All switchgear of a drive cabinet is wired on the bench on one plate, which then goes in through the door. Please design that plate; 300 a year.

From its centre, x right and z up, in mm:
- Four M6 spacers, 20 long, on the rear wall: x = ±200, z = ±200.
- Servo drive, 1.6 kg, 180 deep: M4 at (150, 176) and (150, −6).
- Mains filter: M4 at (105, −58) and (105, −172).
- Braking resistor: M4 at (172, −33) and (172, −177).
- Two device rails: M4 at x = −187 and 63, at z = 90 and −60.

The door opening is 450 × 450 clear. Everything mounted weighs about 5 kg. Nobody can reach behind the plate once it is in, yet devices must be exchangeable. Metal device cases should earth through it. The cabinet is often moved by van.

The plate has to cover spacers 400 mm apart and pass a 450 mm opening. At 430 mm square it has 15 mm beyond the spacers' centres and 10 mm to spare on each side of the opening.

Devices must come off from the front, so loose nuts are out. Eleven 5.4 mm holes take M4 clinch nuts, pressed in from behind. The 20 mm behind the plate leaves room for them and the screws' ends. Four 6.6 mm holes at the corners take the spacers' screws.

The drive is 180 mm deep and will rock on the road. I take 2.5 mm steel, stiff enough between four points; the plate weighs 3.6 kg.

It is laser-cut from galvanised sheet, without bends or paint. The zinc protects it and still conducts, so metal cases bond to the plate where they are screwed down. The plate itself still needs an earth wire, since the cabinet's wall is painted. Ten of the nuts hold devices or rails and leave no place for one, so the eleventh, at (−170, −180), is for the earth wire alone. Corners are rounded to 5 mm for the hands that lift it in.

The part in CadQuery (millimetres):

```python
"""Mounting plate, drawn lying flat: x is to the right, y is the brief's z (up), and the front face is at z = 0."""

import cadquery as cq

PANEL_SIZE = 430
PANEL_THICK = 2.5
PANEL_HOLES = 400
DIN_X, DIN_Z, DIN_LENGTH = -62, (90, -60), 270  # on the mounting plate
CLEAR = {2.5: 2.9, 3: 3.4, 4: 4.5, 5: 5.5, 6: 6.6, 8: 9, 10: 11, 12: 13.5}


def pair(spacing, middle=0):
    return (middle - spacing / 2, middle + spacing / 2)


CLINCH_HOLE = 5.4
PANEL_EARTH = (-170, -180)  # the clinch nut for the plate's own earth wire
PLATE_UNITS = {"Servo drive": ((70, 168, 180), (150, 85)), "Line filter": ((50, 100, 45), (105, -115)), "Braking resistor": ((40, 130, 22), (172, -105))}


def make_mounting_plate():
    units = [(x, v) for size, (x, y) in PLATE_UNITS.values() for v in pair(size[1] + 14, y)]
    rails = [(x, z) for z in DIN_Z for x in pair(DIN_LENGTH - 20, DIN_X)]
    return (
        cq.Workplane("XY", origin=(0, 0, -PANEL_THICK))
        .box(PANEL_SIZE, PANEL_SIZE, PANEL_THICK, centered=(True, True, False))
        .edges("|Z")
        .fillet(5)
        .faces(">Z")
        .workplane(origin=(0, 0, 0))
        .rarray(PANEL_HOLES, PANEL_HOLES, 2, 2)
        .hole(CLEAR[6])
        .faces(">Z")
        .workplane(origin=(0, 0, 0))
        .pushPoints(units + rails + [PANEL_EARTH])
        .hole(CLINCH_HOLE)
    )


result = make_mounting_plate()
```
